Two people push a broken-down field robot by a grab rail on each side. Two of these pieces hold each rail to the robot's side.

- One M5 thread in the robot's frame, behind a flat cover panel, is all there is to hold on to. It is the datum. The panel's lower edge is 29.5 mm below it.
- The grab rail is a steel tube 20 mm square and runs level, its axis 38.5 mm below the thread.
- Fingers must close round the rail from below.
- A person pulls or pushes a rail with 300 N in any direction, shared by two pieces.
- Wet hands, mud and fertilizer.

Make 80 a year.

A flat strap is enough: 18 mm wide, 62 mm long and 4.76 mm thick, laser cut from S235. It reaches from 13.5 mm above the screw to the tube's lower face, so the tube is backed over its full 20 mm for welding. The tube hangs at the panel's lower edge, where fingers can close round it.

An outward pull of 150 N acts 38.5 mm below the screw, a moment of 5.8 N·m. Across the 5.5 mm hole, 12.5 mm of width remains, and the stress is about 122 MPa, half of the yield. The 13.5 mm above the screw is the heel that the strap pries on; the screw then sees about 580 N.

Corners of 3 mm radius and tumbling take off the sharp edges. Zinc plating follows the welding, because paint would soon wear off a handle.

The part in OpenSCAD (millimetres):

```openscad
// Grab strap.

$fn = 96;

PLATE5 = 4.76;
PLATE10 = 9.53;
CLEAR5 = 5.5;  // clearance hole
BOX_Z = 590;
RAIL = 40;
RAIL_Z = BOX_Z + PLATE10 + RAIL / 2;
HANGER = 20;
GRAB_Z = 581;
GRAB_STRAP = [18, 62];
eps = 0.01;

module rounded(length, width, radius, at = [0, 0]) {
    translate(at)
        offset(r = radius)
            square([length - 2 * radius, width - 2 * radius], center = true);
}

width = GRAB_STRAP[0];
height = GRAB_STRAP[1];

difference() {
    linear_extrude(PLATE5)
        rounded(width, height, 3, [0, GRAB_Z - HANGER / 2 - RAIL_Z + height / 2]);
    translate([0, 0, -eps])
        cylinder(d = CLEAR5, h = PLATE5 + 2 * eps);
}
```
